Soft vacuum hoses, 3 mm outside, run inside a robot's arm and have to be joined to small metal parts at five places. Each of those parts has a plain hole of 2.05 mm, at least 4.5 mm deep, into which your piece is bonded. Close above or below it sits a pulley, whose rim reaches up to 12.6 mm beyond the hole's mouth, so the piece must carry on past that before it ends. The hose is pushed on by hand, once, and mustn't creep off while the arm folds and unfolds; nor may it be pushed on so far that its length changes, since the hoses are cut to fit. Inside is 0.85 bar of vacuum. Air must pass freely. We'll need 1500 a year.

The piece is a straight tube, 21 mm long, turned at each end from thick-walled 304 tube with a 1.3 mm bore. Starting from tube saves drilling a long, thin hole.

The bonded end is 2 mm across for 4.5 mm, which leaves 0.05 mm for the adhesive. A step up to 2.5 mm then stops it at the hole's mouth, so every nipple stands out by the same 16.5 mm, nearly 4 mm past the pulley's rim.

At the free end the hose goes on for 5 mm. First comes a barb, 2.5 mm across and 1.2 mm long with a broken edge, then a 2 mm neck that the hose closes round. The neck ends at the 2.5 mm body, a shoulder that fixes how far the hose goes. The wall is thinnest at the neck and the bonded end, 0.35 mm; the body between them keeps 0.6 mm.

The model, in build123d:

```python
"""Hose nipple."""

from build123d import *

EDGE = 0.3  # broken edge
NIPPLE_D = 2
NIPPLE_WALL = 0.35
NIPPLE_L = 21
NIPPLE_IN = 4.5
BARB_D, BARB_L, HOSE_ON = 2.5, 1.2, 5  # the hose is pushed over the barb, up to a shoulder
SECTIONS = []


def chamfered(corners):
    """An outline from corners (diameter, z) or (diameter, z, chamfer), as (radius, z)."""
    points, outline = [Vector(c[0] / 2, c[1]) for c in corners], []
    for k, corner in enumerate(corners):
        near = (points[k - 1], points[(k + 1) % len(points)]) if len(corner) > 2 else ()
        outline += [points[k] + (p - points[k]).normalized() * corner[2] for p in near] or [points[k]]
    return [(p.X, p.Y) for p in outline]


def half_section(outline):
    with BuildSketch(Plane.XZ) as section:
        with BuildLine():
            Polyline(outline, close=True)
        make_face()
    return section.sketch


def turned(*corners):
    """Revolves a half section about z."""
    SECTIONS.append(chamfered(corners))
    revolve(half_section(SECTIONS[-1]), Axis.Z)


length = NIPPLE_L

bore, shoulder, barb = NIPPLE_D - 2 * NIPPLE_WALL, length - HOSE_ON, length - BARB_L
with BuildPart() as part:
    turned((bore, 0), (NIPPLE_D, 0), (NIPPLE_D, NIPPLE_IN), (BARB_D, NIPPLE_IN), (BARB_D, shoulder), (NIPPLE_D, shoulder), (NIPPLE_D, barb), (BARB_D, barb), (BARB_D, length, EDGE),
           (bore, length))

result = part.part
```
